Each bending joint of a small robot has a servo output on one side. On the other side, a printed cheek swings about a hollow boss on the servo's case. We need the bearing between the two: ten a year, unsealed, for indoor use.

Measure from the outer face of the servo's cradle. The boss is 6 mm across and stands 3 mm proud. The cheek's inner face lies at 0.5 mm. Its seat is 12.6 mm across down to 1.3 mm, then 9.2 mm across down to 3.7 mm.

A flat lead, 1.2 × 3.6 mm, comes out through the boss. It already has its 8.8 × 3 mm plug when the bearing is fitted. The joint swings by up to 120°, and the radial load is about 16 N.

A slow swing without lubrication suits a plain bush of acetal. At 16 N over 6 × 2.1 mm of bore, less the chamfers at both ends, the pressure is about 1.3 MPa, which is low.

The lead decides the shape. Its plug can't pass a 6 mm bore, so a closed ring could not be fitted. I mill a slit 1.5 mm wide through one side, and the lead goes in edgewise.

The rest is turned: a bore of 6.2 mm, a sleeve of 9 mm and a length of 3.2 mm. The flange, 12 mm across and 1 mm thick, lies between the cheek's step and the cradle. It keeps the bush captive without a screw or glue, with about 0.3 mm of float. Small chamfers at the bore and at the sleeve's end help it on.

The model, in CadQuery:

```python
"""Idler bush."""

import cadquery as cq

BUSH_D = 9
BUSH_L = 3.2
BUSH_FLANGE_D = 12
BUSH_FLANGE_T = 1
BUSH_BORE = 6.2
BUSH_SLIT = 1.5

result = (
    cq.Workplane("XZ")
    .polyline(
        [
            (BUSH_BORE / 2 + 0.3, 0),
            (BUSH_FLANGE_D / 2, 0),
            (BUSH_FLANGE_D / 2, BUSH_FLANGE_T),
            (BUSH_D / 2, BUSH_FLANGE_T),
            (BUSH_D / 2, BUSH_L - 0.3),
            (BUSH_D / 2 - 0.3, BUSH_L),
            (BUSH_BORE / 2, BUSH_L),
            (BUSH_BORE / 2, 0.3),
        ]
    )
    .close()
    .revolve(360, (0, 0), (0, 1))
    .cut(
        cq.Workplane("XY")
        .box(BUSH_SLIT, BUSH_FLANGE_D, BUSH_L, centered=(True, False, False))
    )
)
```
